Barrel that lines up an LC plug's ferrule with a fibre stub in a laser transmitter. Distances from its mouth, mm.
- Plug: 1.25 ferrule, sprung with 5 N, meets the stub's face at 4.05. The plug's housing leaves room for a 2.9 nose.
- Split sleeve, captive: 1.62 outside, 4.6 long, must float.
- Stub: its bush is 2.017 ± 0.003 across (s6) and 1.2 long, with a 2.8 rim 0.2 thick. The rim's front is at 6.8. It is pressed in and must resist the plug.
- Frame: a saddle wall 1.1 thick with a 3.3 opening, front face at 3.45, takes the plug's force. The recess before it is 5.0 across and starts at 2.65.
- Focus sleeve: 3.5 bore, front edge at 5.7 ± 0.3, laser welded on after alignment.
- 0 to 70 °C; 200,000 a year.

Welding and a press fit on a round part point to stainless 304, turned from bar and passivated. The stub's seat, the chamber and the spigot are cut in one chucking, so they share an axis.

Inside, a 1.3 lip at the mouth passes the ferrule and holds back the 1.62 sleeve. The 1.8 chamber lets the sleeve float by 0.09 all round. The bush's seat is 2.0, H7, which gives 0.004 to 0.020 of interference. That fit alone resists the plug's 5 N, so the loose end must be push tested.

Outside, a flange 4.9 across ends at 3.45 and bears on the saddle. A 3.2 neck, 1.2 long, spans the wall, and a second flange closes the groove.

The spigot is 3.47, which gives the focus sleeve 0.015 all round before the stub is pressed in. The tightest press fit swells the spigot by about 0.012 across, which leaves about 0.009 all round, so the sleeve still slides.

The model, in CadQuery:

```python
"""Receptacle."""

import cadquery as cq

BARREL_D = 2.9
FLANGE_D, FLANGE_AT, FLANGE_T, MOUTH_D, TIP_BREAK = 4.9, 2.75, 0.7, 1.7, 0.15
NECK_D, NECK_L = 3.2, 1.2
NECK_AT = FLANGE_AT + FLANGE_T
COLLAR_AT = NECK_AT + NECK_L
LIP_D = 1.3
LIP_L = 0.8
CHAMBER_D = 1.8
BUSH_D = 2.0
BUSH_SEAT = 1.3
FOCUS_BORE = 3.5
SPIGOT_AT, SPIGOT_D, RECEPTACLE_L, LEAD_IN = COLLAR_AT + FLANGE_T, FOCUS_BORE - 0.03, 6.8, 0.1


def turned(*profile):
    """A solid of revolution about y from its corners, each (diameter, y)."""
    return (
        cq.Workplane("XY")
        .polyline([(d / 2, y) for d, y in profile])
        .close()
        .revolve(360, (0, 0, 0), (0, 1, 0))
    )


BARREL_OUTSIDE = [
    (MOUTH_D, 0),
    (BARREL_D - 2 * TIP_BREAK, 0),
    (BARREL_D, 2 * TIP_BREAK),
    (BARREL_D, FLANGE_AT),
    (FLANGE_D, FLANGE_AT),
    (FLANGE_D, NECK_AT),
    (NECK_D, NECK_AT),
    (NECK_D, COLLAR_AT),
    (FLANGE_D, COLLAR_AT),
    (FLANGE_D, SPIGOT_AT),
]

seat = RECEPTACLE_L - BUSH_SEAT

result = turned(
    *BARREL_OUTSIDE,
    (SPIGOT_D, SPIGOT_AT),
    (SPIGOT_D, RECEPTACLE_L - LEAD_IN),
    (SPIGOT_D - 2 * LEAD_IN, RECEPTACLE_L),
    (BUSH_D + 2 * LEAD_IN, RECEPTACLE_L),
    (BUSH_D, RECEPTACLE_L - LEAD_IN),
    (BUSH_D, seat),
    (CHAMBER_D, seat),
    (CHAMBER_D, LIP_L),
    (LIP_D, LIP_L),
    (LIP_D, (MOUTH_D - LIP_D) / 2),
)
```
